This magnet pot of a motor's brake also carries the shaft's rear bearing. Datum: axis and the face on the housing, z = 0; the pole face is z = 24.
- Housing: 44 mm bore from z 0 to -15.5, then the encoder plate's equal bore to -18; M4 threads at radius 37.5, 15° + 120°.
- Bearing 17 x 40 x 12 at z -4.5 to -16.5, 194 N radial, free to slide; play must not grow when warm. In service the body pulls it off by the inner ring.
- Shaft: 21 mm.
- Coil: 45.5 x 63.5 x 17 mm, with 0.75 mm of resin at both walls; leads leave at 90°.
- Six 7 mm springs, 14.2 mm long in use, 48 N each, at radius 37.5, 45° + 60°.
- Three M4 posts there at 75° + 120°.
- Screw heads may stand 3 mm proud. Room: radius 48.
- 20,000 a year.

The pot must carry flux and the bearing seat must grow with the bearing, so both are one piece of mild steel, turned from bar and zinc plated. The quill and its seat are cut in one chucking, which keeps bearing, brake and encoder plate on one axis.

The quill is 43.96 mm outside and 40.02 inside, a 2 mm wall. Its floor lies 0.5 mm ahead of the bearing: clear at work, but it pushes the inner ring when the body is drawn off.

The coil's well runs from radius 22 to 32.5 and is 19 mm deep, with a 5 mm steel floor behind it for the flux. In the outer pole, springs, posts and screws alternate every 30°. Spring pockets are 7.5 mm wide and 14 deep, leaving 1.25 mm to the well. Counterbores sink the M4 heads 1.2 mm. A 4 mm cross hole just above the well's floor lets the leads out.

CAD program (build123d, mm):

```python
"""Brake body. The electromagnet's pot, with the rear bearing's quill; z = 0 is the face that bears on the rear housing.
REAR_BEARING_Z, WASHER_Z and BRAKE_Z are counted from the motor's mounting face; take BRAKE_Z from them to get this part's z."""

from functools import cache
from math import cos, radians, sin, tan
from build123d import *

LEAD_IN = 0.5
PITCH = {2.5: 0.45, 3: 0.5, 4: 0.7, 5: 0.8, 6: 1.0}
CLEARANCE = {2.5: 2.9, 3: 3.4, 4: 4.5, 6: 6.6}
SEAT_PLAY = 0.02  # the bearing's seat is H7
REAR_BEARING, REAR_BEARING_Z, WASHER_GAP = (17, 40, 12), -110.5, 1.5  # sealed 6203, floats under a wave washer
QUILL_R, QUILL_PLAY = 22, 0.04  # the brake body's steel quill holds that bearing, and centres the brake and the encoder plate on it
WASHER_Z = REAR_BEARING_Z - REAR_BEARING[2] - WASHER_GAP
BRAKE_Z, BRAKE_R, BRAKE_L, BRAKE_BORE_R = -106, 44, 24, 11
POLE_R = 22
WELL_R = 32.5
WELL_DEPTH = 19
LEAD_HOLE = 4
LEAD_HEIGHT = 7.5
BRAKE_PCR, BRAKE_ANGLE, SPACER_ANGLE, SPRING_ANGLE, SPRINGS = 37.5, 15, 75, 45, 6
POCKET_D = 7.5
POCKET_DEPTH = 14
HEAD_SINK = 1.2


def polar(r, angle):
    return r * cos(radians(angle)), r * sin(radians(angle))


def circle_of(r, count, first):
    return [polar(r, first + 360 / count * k) for k in range(count)]


def outline(points, plane=Plane.XY):
    """A sketch through corners (x, y), or (x, y, radius) where they are rounded."""
    if sum(a[0] * b[1] - b[0] * a[1] for a, b in zip(points, points[1:] + points[:1])) < 0:
        points = points[::-1]
    with BuildSketch() as sketch:
        Polygon(*[p[:2] for p in points], align=None)
        for x, y, radius in (p for p in points if len(p) == 3):
            fillet(sketch.vertices().sort_by_distance((x, y, 0))[0], radius)
    return plane * sketch.sketch


def section(points):
    """The half section (radius, z) of a round piece."""
    return outline(points, Plane.XZ)


def drill_depth(m, depth):
    return depth + 3 * PITCH[m]


@cache
def tapped(m, depth, sink=0):
    """A blind tapped hole from z = 0 down, with its core hole, drill point and countersink."""
    core, floor = (m - PITCH[m]) / 2, -drill_depth(m, depth)
    mouth = [(sink / 2, 0), (m / 2, (m - sink) / 2)] if sink else [(m / 2, 0)]
    with BuildPart() as hole:
        revolve(section([(0, 0), *mouth, (m / 2, -depth), (core, -depth), (core, floor), (0, floor - core * tan(radians(20)))]), Axis.Z)
    return hole.part


def upward(x, y, z):
    return Location((x, y, z), (-90, 0, 0))


BRAKE_SCREWS = circle_of(BRAKE_PCR, 3, BRAKE_ANGLE)
SPACERS = circle_of(BRAKE_PCR, 3, SPACER_ANGLE)
POCKETS = circle_of(BRAKE_PCR, SPRINGS, SPRING_ANGLE)
REAR_SEAT_R = (REAR_BEARING[1] + SEAT_PLAY) / 2
QUILL_END, QUILL_FLOOR, QUILL_SEAT_R = WASHER_Z + 0.3 - BRAKE_Z, REAR_BEARING_Z + 0.5 - BRAKE_Z, QUILL_R - QUILL_PLAY / 2
BRAKE_BACK = [(QUILL_SEAT_R - 0.3, QUILL_END), (QUILL_SEAT_R, QUILL_END + 0.3), (QUILL_SEAT_R, 0), (BRAKE_R - LEAD_IN, 0), (BRAKE_R, LEAD_IN)]
REAR_BEARING_BORE = [(REAR_SEAT_R + LEAD_IN, QUILL_END), (REAR_SEAT_R, QUILL_END + LEAD_IN), (REAR_SEAT_R, QUILL_FLOOR), (BRAKE_BORE_R, QUILL_FLOOR)]
SPACER_THREAD = 8.5

with BuildPart() as body:
    revolve(section([*REAR_BEARING_BORE[::-1], *BRAKE_BACK, (BRAKE_R, BRAKE_L - LEAD_IN), (BRAKE_R - LEAD_IN, BRAKE_L), (WELL_R, BRAKE_L), (WELL_R, BRAKE_L - WELL_DEPTH),
                     (POLE_R, BRAKE_L - WELL_DEPTH), (POLE_R, BRAKE_L), (BRAKE_BORE_R, BRAKE_L)]), Axis.Z)
    with Locations(*[(x, y, BRAKE_L) for x, y in BRAKE_SCREWS]):
        CounterBoreHole(CLEARANCE[4] / 2, POCKET_D / 2, HEAD_SINK)
    with Locations(*[(x, y, BRAKE_L) for x, y in POCKETS]):
        Hole(POCKET_D / 2, POCKET_DEPTH)
    with Locations(*[(x, y, BRAKE_L) for x, y in SPACERS]):
        add(tapped(4, SPACER_THREAD), mode=Mode.SUBTRACT)
    with Locations(upward(0, BRAKE_R, LEAD_HEIGHT)):
        Hole(LEAD_HOLE / 2, BRAKE_R - WELL_R + 1)

result = body.part
```
